Brake-disc screws with T25 sockets to ISO 10664 are tightened to 4 N m with this driver, one of the tools that fold into a bicycle multi-tool's handle. Its pivot is a 5.9 mm sleeve with a 12 mm steel washer pressed on each side and at most 4.7 mm between them, and the handle ends 63 mm from that pivot. The shop can mill wire only after bending it. The driver must stand wet use, and 100,000 are made each year.

The star measures 4.43 mm over its lobes, so 4.5 mm round wire is just large enough to cut it from and still fits the 4.7 mm space. Shank and eye are one wire, curled through 275 degrees to a 6.1 mm bore that turns freely on the sleeve.

Bending comes first in this shop, so the star is milled on the finished shank, for the last 5 mm. Lobes of 0.42 mm radius run into flutes of 0.8 mm radius, which leaves a core 3.16 mm across. That core alone would carry 4 N m at 645 MPa in torsion. This calls for hardened 42CrMo4, good for about 850 MPa in shear at 52 HRC.

At 58 mm from the pivot the tip folds inside the handle's end. Nickel plating protects it from rain.

The model, in OpenSCAD:

```openscad
// T25 driver.

$fn = 96;

PIVOT_HOLE = 6;
EYE_PLAY = 0.1;
CURL = 275;
DRIVER_D = 4.5;
T25_L = 58;
// ISO 10664, T25
LOBES_D = 4.43;
LOBE_R = 0.42;
FLUTE_R = 0.8;
LOBES_L = 5;

ARC_STEPS = 24;
eps = 0.01;

// Centre line of a wire of that depth, curled round the pivot.
function eye_radius(depth) = (PIVOT_HOLE + EYE_PLAY + depth) / 2;

module make_curled_wire(d, length) {
    r = eye_radius(d);

    // shank, run slightly into the eye
    translate([-eps, 0, r])
        rotate([0, 90, 0])
            cylinder(d = d, h = length + eps);

    // eye
    rotate([90, 0, 0])
        rotate(90)
            rotate_extrude(angle = CURL)
                translate([r, 0])
                    circle(d = d);
}

// Centres of the twelve arcs of the star, lobe and flute in turn.
function t25_centres() =
    let (
        lobe = LOBES_D / 2 - LOBE_R,
        flute = lobe * cos(30) + sqrt(pow(LOBE_R + FLUTE_R, 2) - pow(lobe / 2, 2))
    )
    [for (k = [0:11]) [cos(30 * k), sin(30 * k)] * (k % 2 == 1 ? flute : lobe)];

module make_star(length) {
    centres = t25_centres();
    to_flute = centres[1] - centres[0];
    // Direction of the point where a lobe runs into the flute beside it
    joint = atan2(to_flute.y, to_flute.x);

    linear_extrude(length)
        polygon([
            for (k = [0:2:10]) each concat(
                [for (i = [0:ARC_STEPS])
                    let (a = 30 * k + joint * (2 * i / ARC_STEPS - 1))
                    centres[k] + LOBE_R * [cos(a), sin(a)]],
                // the flute shares its end points with the lobes
                [for (i = [1:ARC_STEPS - 1])
                    let (a = 30 * (k + 1) + 180 - (joint - 30) * (2 * i / ARC_STEPS - 1))
                    centres[k + 1] + FLUTE_R * [cos(a), sin(a)]]
            )
        ]);
}

module driver() {
    make_curled_wire(DRIVER_D, T25_L - LOBES_L);

    translate([T25_L - LOBES_L - eps, 0, eye_radius(DRIVER_D)])
        rotate([0, 90, 0])
            make_star(LOBES_L + eps);
}

driver();
```
